A 22 kg battery lies across the rear of a mobile robot, on its steel floor. This part seats it. Sizes in mm, from the middle of the battery's place; x across the robot, y along it.
- Battery: 400 (x) × 170 (y) × 148 high, lower edges chamfered 2.5.
- Floor: M6 threads at x ±120, y ±99. Two openings, 176 × 150, centred at x ±99, must be closed against dirt.
- Two straps, 40 wide, pass over the battery at x ±120. Their feet sit on top of this part, under the same screws. They hold the battery down and in y, not in x.
- A sideways knock of 1 g must not shift it by more than 4 mm.
- Frame walls stand at x ±212.
- Yearly need: 200.

The straps leave one direction open, so the tray needs walls only at its two short ends. That makes it a simple U: a floor with both ends folded up 30 mm. Inside it is 403 mm wide, 1.5 mm more than the battery on each side. Outside it is 407 mm, clear of the frame walls.

A 1 g knock is 22 × 9.81 = 216 N. If all of it pressed on the wall's upper edge, 28 mm above the floor, the fold would see 216 × 28 / (170 × 2² / 6) = 53 MPa. So 2 mm DC01 is enough. Its 2 mm inside radius fits under the battery's chamfer.

The base, 407 × 170 mm, covers both floor openings with at least 10 mm of lap at the outer edges. Four tongues, 44 mm wide, carry the screw holes out past the battery to where the straps' feet land. It is laser-cut, folded and zinc-plated.

The part in CadQuery (millimetres):

```python
"""Battery tray."""

import cadquery as cq

BATTERY_W = 400
BATTERY_L = 170
BATTERY_SHEET = 2
BATTERY_PLAY = 1.5
STRAP_X = 120
STRAP_Y = 99
CLEAR = {3: 3.4, 4: 4.5, 5: 5.5, 6: 6.6, 8: 9, 10: 11}

half, wall = BATTERY_W / 2 + BATTERY_PLAY + BATTERY_SHEET, 30

inside = (
    cq.Workplane("XY", origin=(0, 0, BATTERY_SHEET))
    .box(2 * (half - BATTERY_SHEET), BATTERY_L, wall, centered=(True, True, False))
    .edges("|Y and <Z")
    .fillet(BATTERY_SHEET)
)
straps = (
    cq.Workplane("XY")
    .pushPoints([(-STRAP_X, 0), (STRAP_X, 0)])
    .rect(44, 2 * (STRAP_Y + 8))
    .extrude(BATTERY_SHEET)
    .edges("|Z")
    .fillet(4)
)
tray = (
    cq.Workplane("XY")
    .box(2 * half, BATTERY_L, wall, centered=(True, True, False))
    .edges("|Y and <Z")
    .fillet(2 * BATTERY_SHEET)
    .cut(inside)
    .union(straps)
    .faces("<Z")
    .workplane(origin=(0, 0, 0))
    .rarray(2 * STRAP_X, 2 * STRAP_Y, 2, 2)
    .hole(CLEAR[6])
)

result = tray
```
